On one side of its fork, a robot's wrist turns ±120° on this piece. Distances run outward from the wrist's centre: the wrist has a 35 mm recess, 3 mm deep, in its face at 34.5 mm, with four M3 threads on a 28.5 mm circle. Two bearings 35 x 47 x 7, with a 1.5 mm shoulder of the fork between their outer rings and a 1.5 mm shim, picked to suit, between the inner ones, fill the space from there to the fork's face at 50 mm, and must be preloaded by 150 N through their inner rings. A cover's inside lies at 62.5 mm. Two 3 mm leads and a 2.5 mm wire must wind up as the wrist turns and enter it through the axle; their plugs are 9 x 10 mm. Radial load is 0.8 kN. 200 a year.

Axle, clamp and cable drum share one axis here, so I make them one piece. A hollow axle lets the leads in: its 17 mm bore passes a plug 13.5 mm across the corners.

That leaves little metal. Between the screw holes and the 35 mm journal the wall is about 1.5 mm, so I use C45. It is turned, and pilot and journal are ground in line.

The pilot enters the wrist by 2.7 mm of its 3 mm recess and never bottoms, so the four screws pull only on the bearings. The shim is picked just so much thinner than the fork's shoulder that the tightened screws leave 150 N on the balls. A land 39 mm across presses on the outer inner ring. The 52 mm disc beyond it stands 0.5 mm clear of the fork. The screw heads are sunk 3.2 mm from the disc's outer face, and so stay just above the journal.

The drum is 22 mm across and 8.5 mm high, the three leads stacked: 3 + 3 + 2.5. A mouth of 130° with rounded ends lets them turn in to the bore without a sharp edge.

The model, in CadQuery:

```python
"""Trunnion."""

import math
import cadquery as cq

FIT = 0.04  # play of a plain pilot, taken off the shaft; this one has half of it
TIGHT = 0.005
NIP = 0.3  # the pilot ends so far from the floor of its recess, so that the land bears on the bearing's ring at any width within its tolerance
LEAD = 0.5  # lead-in chamfer
CLEAR = {3: 3.4, 4: 4.5, 5: 5.5, 6: 6.6, 8: 9, 10: 11, 12: 13.5}
SINK = {3: 6, 4: 8, 5: 9.5, 6: 10.5}  # counterbores


class Bolts:
    def __init__(self, size, circle, count, start=0):
        self.size, self.circle, self.count, self.start = size, circle, count, start


class Ring:
    def __init__(self, bore, outer, width):
        self.bore, self.outer, self.width = bore, outer, width


TRUNNION_BALL = Ring(35, 47, 7)
FAR_HALF = 50
TRUNNION_SHOULDER, TRUNNION_LAND = (43, 1.5), 39  # bore and width of the fork's shoulder between the two bearings; what bears on their inner rings
TRUNNION_AT = FAR_HALF - 2 * TRUNNION_BALL.width - TRUNNION_SHOULDER[1]
TRUNNION_BORE, TRUNNION_PILOT, TRUNNION_BOLTS, TRUNNION_SINK = 17, 3, Bolts(3, 28.5, 4, 45), 3.2  # it is screwed to the wrist, and turns with it
SPOOL, SPOOL_DISC, SPOOL_MOUTH = Ring(19, 22, 8.5), (52, 50.5, 53.5), (125, 130)  # its drum winds the leads; its flange and that one's faces; start and angle of the drum's mouth


def half_section(*corners):
    """Half of a turned section, through corners (diameter, z) or (diameter, z, chamfer)."""
    spots, outline = [cq.Vector(c[0] / 2, c[1]) for c in corners], []
    for k, corner in enumerate(corners):
        sides = (spots[k - 1], spots[(k + 1) % len(spots)]) if len(corner) > 2 else ()
        outline += [spots[k] + (side - spots[k]).normalized() * corner[2] for side in sides] or [spots[k]]
    return cq.Workplane("XZ").polyline([(p.x, p.y) for p in outline]).close()


def spool_mouth():
    """A sector of the drum, whose cut ends are left round."""
    (start, angle), (disc, _, over) = SPOOL_MOUTH, SPOOL_DISC
    turns = [math.radians(start + k * angle / 4) for k in range(5)]
    sector = (
        cq.Workplane("XY", origin=(0, 0, over))
        .polyline([(0, 0)] + [(0.4 * disc * math.cos(t), 0.4 * disc * math.sin(t)) for t in turns])
        .close()
        .extrude(SPOOL.width)
    )
    ends = (
        cq.Workplane("XY", origin=(0, 0, over))
        .polarArray((SPOOL.bore + SPOOL.outer) / 4, start, angle, 2)
        .circle((SPOOL.outer - SPOOL.bore) / 4 + 0.1)
        .extrude(SPOOL.width)
    )
    return sector.cut(ends)


(disc, under, over), low, pilot, journal = SPOOL_DISC, TRUNNION_AT - TRUNNION_PILOT + NIP, TRUNNION_BALL.bore - FIT / 2, TRUNNION_BALL.bore + TIGHT
trunnion = (
    half_section((TRUNNION_BORE, low, LEAD), (pilot, low, LEAD), (pilot, TRUNNION_AT), (journal, TRUNNION_AT + LEAD), (journal, FAR_HALF), (TRUNNION_LAND, FAR_HALF), (TRUNNION_LAND, under), (disc, under), (disc, over, LEAD),
                 (SPOOL.outer, over), (SPOOL.outer, over + SPOOL.width, 0.3), (SPOOL.bore, over + SPOOL.width, 0.3), (SPOOL.bore, over), (TRUNNION_BORE, over - 2))
    .revolve(360, (0, 0, 0), (0, 1, 0))
    .cut(spool_mouth())
    .copyWorkplane(cq.Workplane("XY", origin=(0, 0, over)))
    .polarArray(TRUNNION_BOLTS.circle / 2, TRUNNION_BOLTS.start, 360, TRUNNION_BOLTS.count)
    .cboreHole(CLEAR[TRUNNION_BOLTS.size], SINK[TRUNNION_BOLTS.size], TRUNNION_SINK)
)

result = trunnion
```
